- Fixed nut at the top of a steel column. A hand-turned steel screw, M12 × 1.75, runs in it to raise and lower a carriage by 70 mm.
- Seat: bore 20 H7, 20 deep from the column's top face, ending on a ledge round a 14 mm well. The screw's collar comes down on the column's top, so nothing may stand proud.
- Load: always downward, 55 N of carriage and arm, plus 150 N when someone leans on the arm.
- Greased once a year; copper dust about.
- It must not turn with the screw or need a key.
- 60 a year.

Steel on steel would gall with grease only once a year, so the nut is tin bronze, CuSn12, turned from bar.

It is 19.5 mm long, which gives about 11 turns of thread. Each turn bears on roughly π/4 × (12² − 10.1²) = 33 mm², so 205 N makes only 0.6 MPa. Wear will be slow.

The outside is 20.04 mm. In the H7 bore that leaves about 0.01 to 0.05 mm of interference, and the press fit alone keeps the nut from turning. The load pushes it onto the ledge, so it can't work loose downward.

The ends are flat. A nut just as long as the seat is deep can stand up to 0.4 mm proud, with the general ±0.2 mm on each, so that the screw's collar lands on it and not on the column. The 19.5 mm keep it at least 0.1 mm below the column's top. Chamfers of 0.5 mm on the outer edges lead it into the bore, whichever end goes first.

The part in FreeCAD (millimetres):

```python
"""Height nut."""

import FreeCAD as App
import Part
from FreeCAD import Vector

LEAD_IN = 0.5
HEIGHT_M = 12
HEIGHT_NUT_D, HEIGHT_NUT_L, HEIGHT_NUT_GRIP = 20, 19.5, 0.04  # its seat is 20 deep, so it can't stand proud


def disc(d, z0, z1):
    """A round step on the z axis."""
    return Part.makeCylinder(d / 2, abs(z1 - z0), Vector(0, 0, min(z0, z1)))


nut = disc(HEIGHT_NUT_D + HEIGHT_NUT_GRIP, 0, HEIGHT_NUT_L)
nut = nut.makeChamfer(LEAD_IN, [e for e in nut.Edges if isinstance(e.Curve, Part.Circle)])
nut = nut.cut(disc(HEIGHT_M, 0, HEIGHT_NUT_L))

result = nut
Part.show(result)
```
